We need 300 frames a year for the doorway of a bench imaging cabinet; each shields the edge of the door's foam light seal and closes the underside of the brow above the door. With x from the cabinet's centre, y back from the frame's face and z up from the bench, the housing is 377.6 mm wide inside, its front corners have an inside radius of 13.8 mm, its front wall's inner face is at y = -28.8 and its lower edge at z = 462, and the base is at z = 20. Behind lies a flat plate at y = 3, which takes the foam ring (x = -170 to 176, z = 36 to 435) and two hinge ears of 12 x 45 mm at x = -180.5, z = 122 and 382, with links 14 mm high running out to the left, and which leans on the frame when a 60 N knock at the open door's edge, 380 mm from the pins, loads the hinges with 23 N m.

The frame has to surround the foam closely and still leave the hinges free. It is 3 mm S700MC steel, laser-cut, bent once, welded into the housing and powder coated with it.

The doorway is 350 x 403 mm, 2 mm clear of the foam all round. The frame's 3 mm of thickness covers the foam's last 3 mm, so light that enters the gap round the door has to turn a corner at the frame's edge.

The hinge side is 16.8 mm wide and the other 10.8. The hinge cut-outs reach in to x = -174.1, so a strip of 10.8 mm would let them break into the doorway. They give the ears 0.4 mm at each side and 1 mm at each end, and are open to the edge for the links. The top flange runs forward to y = -28.8 and closes the brow.

The knock is met by estimate, and it sets the steel. Only 2.1 mm is left between cut-out and doorway, and in DC01 the frame may start to yield at about 27 N of the 60 N. DC01 yields at 280 MPa at most and S700MC at no less than 700, which lifts the 27 N to at least 27 x 700 / 280 = 67 N. The welds' heat softens S700MC for a few millimetres, but the 2.1 mm lies 14.7 mm in from the welded edge. The bend has an inside radius of 4.5 mm, as S700MC may crack at the 3 mm that would do for DC01.

The model, in CadQuery:

```python
"""Door frame. The white frame round the doorway; its top flange closes the overhang."""

import cadquery as cq

T, PLATE = 1.2, 3  # the housing's wall and the frame's plate
BEND = 1.5 * PLATE  # the plate's inside radius; S700MC may crack if bent tighter
X, FRONT, CORNER = 190, -30, 15
FOOT_H = 12
BASE_T = 8
DECK = FOOT_H + BASE_T
BROW = 462
DOORWAY_X, DOORWAY_Z, DOORWAY_R = (-172, 178), (34, 437), 12  # the hinge side is the wider
HINGE_Z = (122, 382)
HINGE_X = -180.5
HINGE_L = 45
HINGE_W = 12
LINK_W = 14
MORTISE_PLAY = 1


def mortises():
    """Cut-outs for the hinges' ears, open to the edge for their links."""
    return (
        cq.Workplane("XZ")
        .pushPoints([(HINGE_X, z) for z in HINGE_Z])
        .slot2D(HINGE_L + 2 * MORTISE_PLAY, HINGE_W + 0.8, 90)  # sideways 0.4 is enough: the plate behind is set to these cut-outs
        .extrude(-PLATE)
        .pushPoints([(HINGE_X - HINGE_W / 2, z) for z in HINGE_Z])
        .rect(HINGE_W, LINK_W + 2 * MORTISE_PLAY)
        .extrude(-PLATE)
    )


def doorway():
    return (
        cq.Workplane("XZ")
        .center(sum(DOORWAY_X) / 2, sum(DOORWAY_Z) / 2)
        .rect(DOORWAY_X[1] - DOORWAY_X[0], DOORWAY_Z[1] - DOORWAY_Z[0])
        .extrude(-PLATE)
        .edges("|Y")
        .fillet(DOORWAY_R)
    )


# the bent plate, as wide and as deep as the inside of the shell
frame = (
    cq.Workplane("YZ")
    .polyline([
        (0, DECK),
        (PLATE, DECK),
        (PLATE, BROW + PLATE),
        (FRONT + T, BROW + PLATE),
        (FRONT + T, BROW),
        (0, BROW),
    ])
    .close()
    .extrude(X - T, both=True)
)
frame = frame.edges(cq.selectors.NearestToPointSelector((0, 0, BROW))).fillet(BEND)
frame = frame.edges(">Y and >Z").fillet(BEND + PLATE)
frame = frame.edges("|Z and <Y").fillet(CORNER - T)

result = frame.cut(doorway()).cut(mortises())
```
